The hydraulic power unit of an electric forklift is an upright motor with a gear pump hanging under it. It needs a stand in the drive bay.

Datum: the motor's axis and the underside of its flange.

- Motor and pump weigh 32 kg together; the motor gives 20 N m.
- Four rubber mounts, 30 mm across and 20 mm high, sit under the flange at ±72 mm across and ±66 mm along. Each has an M8 stud, 8 mm long, pointing down.
- The pump reaches 115 mm below the datum and fits in a circle of 124 mm.
- Two hoses leave the pump sideways, across the truck, 85 mm below the datum.
- Pump and motor are bolted together first and come in from above.
- The floor is a 30 mm steel plate that may be tapped.
- 150 a year.

A bridge with two open sides suits this unit: the pump hangs inside it, and both hoses leave through an open side.

It is one strip of 8 mm S235, 190 mm wide, laser-cut and folded four times at 12 mm inside radius. The top is 170 mm high and 240 mm long, which leaves 75 mm under the pump. At 150 a year one folded piece beats welding legs to a plate.

The 8 mm thickness comes from the mounts, whose 8 mm studs screw straight into tapped M8 holes without nuts. A 126 mm hole in the top lets the assembled pump, ports included, drop through from above.

The feet turn outward by 50 mm. Their four 11 mm holes for M10 screws lie 32 mm outside the legs, where a key reaches them from above. Powder coating finishes it.

The model, in CadQuery:

```python
"""Pump stand. The origin is on the motor's axis at the underside of the feet, 190 mm below the datum; x runs across the truck, z up."""

import cadquery as cq

CLEAR = {3: 3.4, 4: 4.5, 5: 5.5, 6: 6.6, 8: 9, 10: 11, 12: 13.5, 16: 17.5, 20: 22}  # ISO 273 medium


def grid(us, vs):
    return [(u, v) for v in vs for u in us]


def both(size, middle=0):
    return middle - size, middle + size


PUMP_STAND = (190, 240, 170)
STAND_T = 8
STAND_FOOT = 50
STAND_BEND = 12  # inner radius
PUMP_MOUNTS = grid(both(72), both(66))
STAND_BOLTS = grid(both(65), both(PUMP_STAND[1] / 2 + 32))

width, length, height = PUMP_STAND
half, toe = length / 2 - STAND_T, length / 2 + STAND_FOOT

# The bent sheet, with sharp corners
stand = (
    cq.Workplane("YZ")
    .polyline([
        (-toe, 0), (-half, 0), (-half, height - STAND_T),
        (half, height - STAND_T), (half, 0), (toe, 0),
        (toe, STAND_T), (length / 2, STAND_T), (length / 2, height),
        (-length / 2, height), (-length / 2, STAND_T), (-toe, STAND_T),
    ])
    .close()
    .extrude(width / 2, both=True)
)

# Inside of the bends, then the outside
stand = (
    stand.edges("|X")
    .filter(lambda e: abs(e.Center().y) < toe - 1 and 1 < e.Center().z < height - 1)
    .fillet(STAND_BEND)
)
stand = (
    stand.edges("|X")
    .filter(lambda e: abs(e.Center().y) < toe - 1 and not 1 < e.Center().z < height - 1)
    .fillet(STAND_BEND + STAND_T)
)

# Pump opening and mounts in the top, bolts in the feet
top = cq.Workplane("XY", origin=(0, 0, height - STAND_T))
stand = (
    stand
    .cut(top.circle(126 / 2).extrude(STAND_T))
    .cut(top.pushPoints(PUMP_MOUNTS).circle(8 / 2).extrude(STAND_T))
    .cut(cq.Workplane("XY").pushPoints(STAND_BOLTS).circle(CLEAR[10] / 2).extrude(STAND_T))
)

result = stand
```
